Leads from the tray drive cross from the machine's base to its tower along the floor, through a gap where spilt reagent can drip. Please design the cover that protects them there.

Datum: the leads' centreline on the floor, y running back from the base's middle. One 3 mm cable and three 1.2 mm cores pass side by side and must not be pinched. The base's back wall, y 70 to 72.5, has an opening 27 wide and 7 high. The tower's front wall at y 84 has one 25 wide and 7 high, and its foot, which ends at y 103, is notched as wide right through. Both walls are lowered over the duct after it is fitted. A moving skirt passes at y 77.5 to 80, 19 above the floor. The floor has M3 threads at (−8, 54) and (8, 98). Quantity: 60 a year.

The duct has to be closed from inside one wall to inside the other, so it runs from y 46 to 106 and laps both openings well. It is a plain acetal bar, 24 x 60 x 6, milled with one channel in its underside. Acetal insulates and shrugs off splashes, and at this number a mould would not pay.

The channel is 8 wide and 3.2 high. The cable and the bundled cores take 6.6 by 3, so they lie loose. A roof of 2.8 mm stays above them.

Being 6 high, the bar leaves 1 mm under both wall openings and 13 mm under the moving skirt. The two screws stand diagonally, one each side of the channel with 2.3 mm of material between, and hold both ends down. The leads are laid first and the duct goes over them, so no plug has to be threaded through.

The part in OpenSCAD (millimetres):

```openscad
// Lead duct, drawn in the machine's frame: the brief's datum lies at x = -90, and the floor's top at z = 9. y is the brief's.

$fn = 96;

eps = 0.01;

clear_m3 = 3.4;  // clearance hole for M3 screws
foot_h = 3;
floor_t = 6;
floor_top = foot_h + floor_t;
lead_x = -90;
duct_w = 24;
duct_h = 6;
duct_y = [46, 106];
duct_way = [8, 3.2];  // wide, high
duct_screws = [[lead_x - 8, duct_y[0] + 8], [lead_x + 8, duct_y[1] - 8]];

// A block between these faces.
module block(x0, x1, y0, y1, z0, z1) {
    translate([x0, y0, z0])
        cube([x1 - x0, y1 - y0, z1 - z0]);
}

module drill(points, z, d, depth) {
    for (p = points)
        translate([p[0], p[1], z - eps])
            cylinder(d = d, h = depth + 2 * eps);
}

module duct() {
    difference() {
        block(lead_x - duct_w / 2, lead_x + duct_w / 2,
              duct_y[0], duct_y[1],
              floor_top, floor_top + duct_h);
        block(lead_x - duct_way[0] / 2, lead_x + duct_way[0] / 2,
              duct_y[0] - eps, duct_y[1] + eps,
              floor_top - eps, floor_top + duct_way[1]);
        drill(duct_screws, floor_top, clear_m3, duct_h);
    }
}

duct();
```
